- Carries one motor of a racing quadcopter. Four identical arms meet at 90° on the craft's axis; 4,000 a year.
- Datum: craft's axis, x outward along the arm.
- Flat plates clamp it above and below out to x = 58. M3 screws pass at x = 21.57, 39.6 and 52.
- The screw at 21.57 also holds the electronics and must stay in place when the arm is pulled outward.
- Motor axis at x = 112.5: four M3 screws on a 16 mm circle, at 45° to the arm. On that axis a turning screw head, 4.7 mm across, stands 1.15 mm below the motor's face.
- The motor's rotor is 28.6 mm across; an obstacle ahead should meet the arm first.
- Three 1.7 mm leads lie side by side on top.
- Load: 18 N upward at the motor, plus crashes. Outdoors, dry.

Bending at the clamped end sets the section. Phenolic laminate 5 mm thick is 13 mm wide at the outer screw. With the hole taken out, 18 N at 60.5 mm gives 18 × 60.5 / (9.8 × 25 / 6) = 27 MPa. Further out 11.5 mm is enough, and still leaves room for the three leads.

The shape is flat, so it is routed from sheet with no tooling. The root is an open fork 3.2 mm wide: it slides off the inner screw without disturbing the electronics. Its corners are mitred to leave about 0.3 mm to each neighbour.

At the motor the arm widens to 21 mm around the four holes, and a 6.5 mm hole clears the turning screw head. The tip runs 16.5 mm past the axis, 2.2 mm beyond the rotor. A 7 by 3 mm slot crosses it.

Crash strength is the weak point. The arm probably breaks near 80 N, which a test must confirm.

The model, in OpenSCAD:

```openscad
// Arm. Along x from the craft's centre, where the four mitred roots meet. Its forked root slides off the stack screw, so the boards stay in place.

$fn = 96;

WHEELBASE = 225;
MOTOR_R = WHEELBASE / 2;
ARM_T = 5;
M3_CLEAR = 3.2;
STACK = 30.5; // 30.5 x 30.5 M3 board pattern
POSTS = 56; // square of the main standoffs
// the three screws along each arm
STACK_R = STACK / sqrt(2);
POST_R = POSTS / sqrt(2);
OUTER_R = 52;
ARM_HALF = 5.75;
MOTOR_PAD = 10.5;
ARM_TIP = 16.5;
ROOT_HALF = 6.5;
ROOT_R = 4.5;
ROOT_GAP = 0.2;
// 16 mm M3 motor pattern
MOTOR_PCD = 16;
MOTOR_RELIEF = 6.5;
TIP_WINDOW = [7, 3];
TIP_WINDOW_AT = 11.5;
WRAP_FROM = 59;
eps = 0.01;

function unit(v) = v / norm(v);

// Points of the tangent arc that rounds corner p between its neighbours.
function rounded(before, p, after, radius) =
    radius == 0 ? [p] :
    let (
        back = unit(before - p),
        on = unit(after - p),
        half_angle = acos(back * on) / 2,
        centre = p + unit(back + on) * radius / sin(half_angle),
        first = p + back * radius / tan(half_angle) - centre,
        start = atan2(first.y, first.x),
        sweep = sign(cross(on, back)) * (180 - 2 * half_angle),
        steps = max(2, ceil($fn * abs(sweep) / 360))
    )
    [for (i = [0 : steps])
        let (a = start + sweep * i / steps)
        centre + radius * [cos(a), sin(a)]];

// A face from corners [x, y, radius], each rounded by a tangent arc.
module outline(corners) {
    n = len(corners);
    points = [for (c = corners) [c.x, c.y]];
    polygon([for (k = [0 : n - 1])
        each rounded(points[(k + n - 1) % n], points[k], points[(k + 1) % n], corners[k].z)]);
}

half = [
    [ROOT_R, M3_CLEAR / 2, 0.6],
    [ROOT_R, ROOT_R - ROOT_GAP, 1],
    [ROOT_HALF + ROOT_GAP, ROOT_HALF, 1],
    [OUTER_R + 2, ROOT_HALF, 8],
    [WRAP_FROM - 1, ARM_HALF, 8],
    [MOTOR_R - 17, ARM_HALF, 8],
    [MOTOR_R - 8, MOTOR_PAD, 5],
    [MOTOR_R + 6.5, MOTOR_PAD, 8],
    [MOTOR_R + ARM_TIP, 5.5, 5]
];

module hole(d) {
    translate([0, 0, -eps])
        cylinder(d = d, h = ARM_T + 2 * eps);
}

module arm() {
    difference() {
        linear_extrude(ARM_T)
            difference() {
                outline([
                    [STACK_R, M3_CLEAR / 2, 0],
                    each half,
                    for (i = [len(half) - 1 : -1 : 0]) [half[i].x, -half[i].y, half[i].z],
                    [STACK_R, -M3_CLEAR / 2, 0]
                ]);
                // round end of the fork
                translate([STACK_R, 0])
                    circle(d = M3_CLEAR);
            }

        for (x = [POST_R, OUTER_R])
            translate([x, 0, 0])
                hole(M3_CLEAR);

        translate([MOTOR_R, 0, 0]) {
            hole(MOTOR_RELIEF);
            for (a = [45 : 90 : 315])
                rotate([0, 0, a])
                    translate([MOTOR_PCD / 2, 0, 0])
                        hole(M3_CLEAR);
        }

        translate([MOTOR_R + TIP_WINDOW_AT, 0, 0])
            hull()
                for (side = [-1, 1])
                    translate([0, side * (TIP_WINDOW[0] - TIP_WINDOW[1]) / 2, 0])
                        hole(TIP_WINDOW[1]);
    }
}

arm();
```
